- Forefinger key on the far edge of a toy's radio controller, at its left corner. 50,000 a year.
- Datum: the tip of a switch button that points away from the player. Heights are from the seam between the controller's two shells.
- The button is 3.5 mm across, with its axis 1 mm high. It closes at 1.6 N after 0.25 mm.
- The key fills a notch in the upper shell that reaches 11.2 mm to each side of the button and 4.6 mm up from the seam. The lower shell's rim closes it below.
- The shell's outer edge lies about 3 mm beyond the button's tip, and falls back round the corner at the outboard end.
- The 1.6 mm wall continues past both ends of the notch.
- Two stops in the shell, 5 mm to each side of the button, have their faces 1.35 mm behind its tip.
- A finger may press anywhere along the key. The key must not drop out.

A finger won't always press over the switch, so the key has to rock and still close it. It floats: it has no hinge, and rests on the button alone.

Its outer face is an arc 22 mm long that follows the controller's corner and stands about 2 mm proud. The key is 4 mm high, with 0.3 mm free above and below. The long upper edge is rounded by 1 mm for the finger.

At the back, a 4.2 mm wide recess takes the button's tip. On each side of it a face looks at one of the shell's stops, 0.7 mm away. That is 0.45 mm more than the switch needs, which leaves room to rock. But the stops alone wouldn't spare the switch if the controller is dropped on this edge: the button is at its end after 0.25 mm, and would take the blow 0.45 mm before the faces arrive. So a pad of soft rubber, about 50 Shore A and 4 x 2.4 x 1 mm, is glued to the recess's floor and rests on the button. In a fall the pad gives the full 0.45 mm at some 20 to 30 N, and the stops take the rest. The switch's 1.6 N squeezes the pad by about 0.1 mm, which leaves 0.35 mm to rock.

That decides how close the ears sit. A press near one end tips the key until the ear at the other, some 12 mm from the button, meets the wall. The near face reaches 5.7 mm from the button. With 0.5 mm of play at the ears it would have to move 0.35 + (0.35 + 0.5) × 5.7/12 = 0.75 mm before the switch closes, and the stop allows 0.7 mm. So the ears have only about 0.3 mm of play, which brings this down to 0.35 + (0.35 + 0.3) × 5.7/12 = 0.66 mm. With 0.04 mm to spare, the first mouldings are to be pressed at both ends; if a switch stays open, the mould is cut to bring the ears a little closer still.

An ear at each end hooks behind the shell's wall and keeps the key in.

Ears, recess and faces all run straight up from the underside, so an ABS moulding needs no slides.

CAD program (CadQuery, mm):

```python
"""Left shoulder key, in its place in the controller: z = 0 is the seam, +y points away from the player, and the button's tip is at (-44, 47.2, 1)."""

import cadquery as cq

SHOULDER_EDGE, SHOULDER_H, SHOULDER_SWITCH_AT = [(33, 52.7), (45, 52.3), (55, 47.7)], 4.4, (44, 43.8)
TACT_BUTTON_D = 3.5
SIDE_TACT_REACH = 3.4
SIDE_TACT_BODY = (6, 3.5, 7)
SHOULDER_UNDER = 0.3
SHOULDER_EAR_H = 2.4
SHOULDER_EARS = [(31, 45.4), (34.6, 45.4), (34.6, 50), (33.2, 50), (33.2, 46.8), (31, 46.8)], [(51.8, 47.5), (51.8, 40.5), (55.8, 40.5), (55.8, 41.9), (53.2, 41.9), (53.2, 47.5)]  # about 0.3 from the shell's wall
SHOULDER_RUBBER = 1  # thickness of the pad between the recess's floor and the button
SHOULDER_STOP_X = 5
SHOULDER_BACK = SHOULDER_SWITCH_AT[1] + SIDE_TACT_BODY[1] / 2 + 1


def make_shoulder_key_right():
    (a, p), middle, (b, q) = SHOULDER_EDGE
    x, y = SHOULDER_SWITCH_AT
    stop, pusher = SHOULDER_BACK, y + SIDE_TACT_REACH
    cap = (
        cq.Workplane("XY", origin=(0, 0, SHOULDER_UNDER))
        .moveTo(a, p)
        .threePointArc(middle, (b, q))
        .lineTo(b, q - 2.6)
        .lineTo(middle[0] + 3, middle[1] - 3.9)
        .lineTo(a, p - 4)
        .close()
        .extrude(SHOULDER_H - 0.4)
    )
    cap = cap.edges("|Z").edges(">Y").fillet(1.5)
    cap = cap.faces(">Z").edges("%CIRCLE").edges(">X").fillet(1)
    # Two ears that keep it in, and a recess for the rubber pad and the button between two faces that meet the shell's stops
    for ear in SHOULDER_EARS:
        cap = cap.union(cq.Workplane("XY", origin=(0, 0, SHOULDER_UNDER)).polyline(ear).close().extrude(SHOULDER_EAR_H))
    back = cq.Workplane("XY", origin=(x, stop, SHOULDER_UNDER))
    stops = back.box(2 * SHOULDER_STOP_X + 1.4, 2.8, SHOULDER_EAR_H, centered=(True, False, False))
    recess = back.box(TACT_BUTTON_D + 0.7, pusher + SHOULDER_RUBBER - stop, SHOULDER_EAR_H, centered=(True, False, False))
    return cap.union(stops.cut(recess))


result = make_shoulder_key_right().mirror("YZ")
```
